This gear turns the drive tube that tilts a robot's wrist. It sits in a crowded gear space. Distances run rearward from the inner ring of the tube's bearing, which the gear must touch.

- Tube: 30 mm ground seat. A key 5 mm wide stands 2 mm proud from 2 to 30, and a circlip holds the gear at 36.
- Motor pinion: module 1, 18 teeth, 20°, from 23 to 37, its axis 72 mm away.
- From 0 to 2, a circlip round the bearing leaves a radius of 22 mm free.
- From 8 to 20, a larger wheel comes within 26.7 mm of the tube's axis.
- From 42 on, another gear turns.
- Torque 54 Nm at peak, both ways, in oil.
- 1,500 a year.

Two needs pull apart here: a wide toothed rim at the pinion, and hardly any room between there and the bearing. The gear becomes a thin disc on a long, slim hub.

The centre distance gives 126 teeth. They are 12 mm wide, from 24 to 36, and clear the neighbouring wheel by 4 mm. At peak they carry 54 / 0.063 = 860 N, about 160 MPa of bending. They are hobbed in 16MnCr5 and case-hardened.

The hub is 44 mm thick, which passes that wheel with 4.7 mm to spare. Its last 8 mm go down to 40 mm, to pass inside the circlip. Circlip and bearing hold the gear between them, with no screw.

The bore is ground for a light press on the tube, so the gear has no play; the key backs it up. Six 22 mm holes in the disc save 0.2 kg.

The model, in build123d:

```python
"""Gear 5. Its z runs forward, and the bearing's inner ring lies at z = 96: the brief's distances are 96 - z."""

import math
from collections import namedtuple
from build123d import *

WAYS = {"+X": (1, 0, 0), "-X": (-1, 0, 0), "+Y": (0, 1, 0), "-Y": (0, -1, 0), "+Z": (0, 0, 1), "-Z": (0, 0, -1)}
PITCH = {3: 0.5, 4: 0.7, 5: 0.8, 6: 1, 8: 1.25, 10: 1.5, 12: 1.75, 16: 2, 20: 1.5, 36: 1.5}  # M20 and M36 are fine
LEAD_IN = 0.5
CUT = Mode.SUBTRACT
Holes = namedtuple("Holes", "way at d depth kind runout", defaults=["drill through", 2])  # runout: pitches drilled past a blind thread
Round = namedtuple("Round", "start outside inside ramps", defaults=[(), ()])
Teeth = namedtuple("Teeth", "module count start end play angle", defaults=[20])  # play: the mesh's backlash, half off each gear
Key = namedtuple("Key", "shaft width height sunk start length")  # DIN 6885 A


def ring(radius, count, first=0.0, centre=(0, 0)):
    return arc(radius, [first + 360 * k / count for k in range(count)], centre)


def arc(radius, angles, centre=(0, 0)):
    return [(centre[0] + radius * math.cos(math.radians(a)), centre[1] + radius * math.sin(math.radians(a))) for a in angles]


def corners(du, dv, centre=(0, 0)):
    return [(centre[0] + a * du / 2, centre[1] + b * dv / 2) for a, b in ((1, 1), (-1, 1), (-1, -1), (1, -1))]


def holes(way, level, points, *sizes):
    """Holes in the face at that level; points are (y, z), (x, z) or (x, y)."""
    k = "XYZ".index(way[1])
    return Holes(way, [(*p[:k], level, *p[k:]) for p in points], *sizes)


def on(point, way, spin=0):
    """A place with its z along way."""
    return Plane(point, (0, 1, 0) if way[1] == "X" else (1, 0, 0), WAYS[way]).location * Rot(0, 0, spin)


def tip(teeth):
    return teeth.module * (teeth.count + 2)


WIDE_PLAY = 0.12  # backlash of the mesh with the motor pinion
GEAR_5_TEETH = Teeth(1, 126, 60, 72, WIDE_PLAY)
GEAR_5, GEAR_5_KEY = Round(60, [(tip(GEAR_5_TEETH), 72), (44, 88), (40, 96)], [(30, 96)]), Key(30, 5, 5, 3, 66, 28)  # a low key, as the tube is hollow
LIGHTENING = {"gear 4": (ring(66, 8, 22.5), 22), "gear 5": (ring(41, 6, 30), 22), "idler": (ring(44, 6, 30), 25), "tilt": (ring(64, 10, 18), 22)}


def outline(points):
    """A face through (u, v) or (u, v, corner radius)."""
    spots, ends = [Vector(*p[:2]) for p in points], []
    for k, p in enumerate(spots):
        a, b = (spots[k - 1] - p).normalized(), (spots[(k + 1) % len(spots)] - p).normalized()
        r, half = points[k][2] if len(points[k]) > 2 else 0, math.radians(a.get_angle(b)) / 2
        ends.append((p + a * (r / math.tan(half)), p + (a + b).normalized() * (r / math.sin(half) - r), p + b * (r / math.tan(half))) if r else (p,))
    edges = []
    for here, after in zip(ends, ends[1:] + ends[:1]):
        edges += [Edge.make_three_point_arc(*here)] if len(here) > 1 else []
        edges.append(Edge.make_line(here[-1], after[0]))
    return Face(Wire(edges))


def oblong(du, dv, centre=(0, 0), r=0):
    return [(*p, r) for p in corners(du, dv, centre)]


def across(axis, level):
    return {"X": Plane.YZ.offset(level), "Y": Plane.XZ.offset(-level), "Z": Plane.XY.offset(level)}[axis]


def slab(axis, start, end, sketch, mode=Mode.ADD, place=Location()):
    """Extrudes a sketch, or a list of them, along an axis."""
    sketches = sketch if isinstance(sketch, list) and isinstance(sketch[0], (list, Face)) else [sketch]
    faces = [place * (across(axis, start) * (outline(s) if isinstance(s, list) else s)) for s in sketches]
    extrude(faces, end - start, dir=(place * Pos(WAYS["+" + axis])).position - place.position, clean=False, mode=mode)


def spun(profile, place=Location(), mode=Mode.ADD):
    """Revolves (radius, z) points about the z of that place."""
    revolve(place * (Plane.XZ * outline(profile)), Axis.Z.located(place), clean=False, mode=mode)


def hole_profile(h):
    r, blind = h.d / 2, "through" not in h.kind
    if h.kind == "seat":
        return [(0, 0), (r, 0), (r, h.depth), (0, h.depth)]
    mouth = [(0, 0), (r + LEAD_IN, 0), (r, -LEAD_IN)] if h.kind[:4] in ("bore", "ream") else [(0, 0), (r, 0)]
    if h.kind == "tap":
        core, deep = r - PITCH[h.d] / 2, h.depth + h.runout * PITCH[h.d]
        return mouth + [(r, -h.depth), (core, -h.depth), (core, -deep), (0, -deep - 0.36 * core)]
    if h.kind == "ream":
        return mouth + [(r, -h.depth), (r - 0.1, -h.depth), (r - 0.1, -h.depth - 0.6), (0, -h.depth - 0.6 - 0.36 * (r - 0.1))]
    return mouth + [(r, -h.depth), (0, -h.depth - 0.36 * r * (blind and h.kind == "drill"))]


def drill(*groups, place=Location()):
    tools = [Solid.revolve(Plane.XZ * outline(hole_profile(h)), 360, Axis.Z) for h in groups]
    add([place * on(p, h.way) * tool for h, tool in zip(groups, tools) for p in h.at], mode=CUT)


def contour(start, steps, sign, ramps=()):
    """(radius, z) along stepped diameters, with a lead-in at each end and open shoulder. sign: 1 outside, -1 inside."""
    points, z = [], start
    ends = [start] + [end for _, end in steps]
    for k, (d, end) in enumerate(steps):
        for level, other, way in ((z, k - 1, 1), (end, k + 1, -1)):
            free = not 0 <= other < len(steps) or sign * (d - steps[other][0]) > 2.5 * LEAD_IN and ends[other + 1] - ends[other] > 2.2
            deep, long = next((ramp[2:] for ramp in ramps if ramp[:2] == (d, level)), (LEAD_IN, LEAD_IN))
            lead = [(d / 2 - sign * deep, level), (d / 2, level + way * long)][::way]
            points += lead if d and free and end - z > 1.5 else [(d / 2, level)]
        z = end
    return points


def round_profile(piece):
    end = piece.outside[-1][1]
    return contour(piece.start, piece.outside, 1, piece.ramps), contour(piece.start, piece.inside or [(0, end)], -1, piece.ramps)


def turned(piece):
    outside, inside = round_profile(piece)
    spun(outside + inside[::-1])


def flank(teeth, radius):
    """Half the angle of an involute tooth at that radius."""
    involute = lambda a: math.tan(a) - a
    pitch, pressure = teeth.module * teeth.count / 2, math.radians(teeth.angle)
    return (math.pi * teeth.module - teeth.play) / (4 * pitch) + involute(pressure) - involute(math.acos(min(1, pitch * math.cos(pressure) / radius)))


def gear_outline(teeth, under, over):
    """All teeth, from so many modules under the pitch circle to so many over it."""
    module, count, pitch = teeth.module, teeth.count, teeth.module * teeth.count / 2
    root, top, base = pitch - under * module, pitch + over * module, pitch * math.cos(math.radians(teeth.angle))
    low = max(root, base)
    radii = [low + (top - low) * f for f in ((0, 0.1, 0.3, 0.6, 1) if count < 100 else (0, 0.5, 1))]  # from 100 teeth, an arc lies within 0.002 of the involute
    curve, edges = Edge.make_spline if count < 100 else lambda points: Edge.make_three_point_arc(*points), []
    for k in range(count):
        at = lambda r, side, tooth=k: Vector(r, 0).rotate(Axis.Z, 360 * tooth / count + side * math.degrees(flank(teeth, r)))
        edges += [curve([at(r, -1) for r in radii]), Edge.make_line(at(top, -1), at(top, 1)), curve([at(r, 1) for r in radii[::-1]])]
        floor = [at(low, 1), *[at(root, 1), at(root, -1, k + 1)] * (root < low), at(low, -1, k + 1)]
        edges += [Edge.make_line(a, b) for a, b in zip(floor, floor[1:])]
    return Wire(edges)


def hobbed(teeth):
    slab("Z", teeth.start, teeth.end, Face(Wire.make_circle(tip(teeth) / 2 + 2), [gear_outline(teeth, 1.25, 1.05)]), CUT)


def keyway_top(key):
    return key.shaft / 2 + key.height - key.sunk + 0.3


def keyway(key, hub, angle=0):
    slab("Z", hub.start - 5, hub.outside[-1][1], oblong(keyway_top(key), key.width, (keyway_top(key) / 2, 0)), CUT, Rot(0, 0, angle))


def lightening(name, teeth):
    return holes("+Z", teeth.end, *LIGHTENING[name], teeth.end - teeth.start)


blank = GEAR_5
teeth = GEAR_5_TEETH
key = GEAR_5_KEY
light = "gear 5"

with BuildPart() as part:
    turned(blank)
    keyway(key, blank)
    if light:
        drill(lightening(light, teeth))
    hobbed(teeth)

result = part.part
```
